A small earthing brush rides on a bronze leaf spring, and this piece ties the leaf's fixed end to an upright post and carries the current between them. The post has a 7.94 mm spigot, 6.7 mm long, between a 10 mm shoulder above and a 17 mm washer that an M4 screw pulls up from below; the leaf is 7 mm wide and 0.5 mm thick, lies on a flat upright face 7 mm from the post's axis, and has two holes for M2.5 screws, 12.4 mm apart and level with each other. It presses with about 2.5 N at 35 mm from this piece, the fitter must be able to turn the piece on the post to set that force, and 150 are wanted yearly.

Turning to set and then holding fast is the main demand. I make the block 7 mm high, 0.3 mm more than the post's spigot, so the washer clamps the block and not the post's end. Until the screw is tight, the 8 mm hole lets it turn. The leaf's moment is only 2.5 N × 45 mm, about 0.1 N·m at the post, which one M4 screw holds by friction.

Brass passes the current well and is quickly milled from flat bar. The block is 18 mm long and 13 mm deep, and its height equals the leaf's width, so the leaf is backed over its full width. The M2.5 threads are 4.5 mm deep and stand either side of the post's hole with about 1.4 mm of metal between. The two rear corners are chamfered by 2 mm.

CAD program (FreeCAD, mm):

```python
"""Leaf holder."""

import FreeCAD as App
import Part
from FreeCAD import Vector

PITCH = {2.5: 0.45, 3: 0.5, 4: 0.7, 5: 0.8, 6: 1, 8: 1.25}
LEAF_W = 7
BLOCK_L, BLOCK_FRONT, BLOCK_BACK, LEAF_SCREW_GAP, LEAF_TAP = 18, 7, 6, 12.4, 4.5
POST_SPIGOT = 8


def drill(d, depth, point, way):
    return Part.makeCylinder(d / 2, depth, point, way)


def drilled_depth(size, depth):
    return depth + 2 * PITCH[size]


def tap(size, depth, point, way):
    """A blind thread with its core hole."""
    thread = drill(size, depth, point, way)
    core = drill(size - PITCH[size], drilled_depth(size, depth), point, way)
    return [thread, core]


def leaf_holder_outline():
    x, c = BLOCK_L / 2, 2
    points = [
        Vector(-x, -BLOCK_FRONT, 0),
        Vector(x, -BLOCK_FRONT, 0),
        Vector(x, BLOCK_BACK - c, 0),
        Vector(x - c, BLOCK_BACK, 0),
        Vector(-x + c, BLOCK_BACK, 0),
        Vector(-x, BLOCK_BACK - c, 0),
    ]
    return Part.Face(Part.makePolygon(points + points[:1]))


block = leaf_holder_outline().extrude(Vector(0, 0, LEAF_W))
block = block.cut(Part.makeCylinder(POST_SPIGOT / 2, LEAF_W + 2, Vector(0, 0, -1)))
for side in (-1, 1):
    point = Vector(side * LEAF_SCREW_GAP / 2, -BLOCK_FRONT, LEAF_W / 2)
    for tool in tap(2.5, LEAF_TAP, point, Vector(0, 1, 0)):
        block = block.cut(tool)

result = block.removeSplitter()
Part.show(result)
```
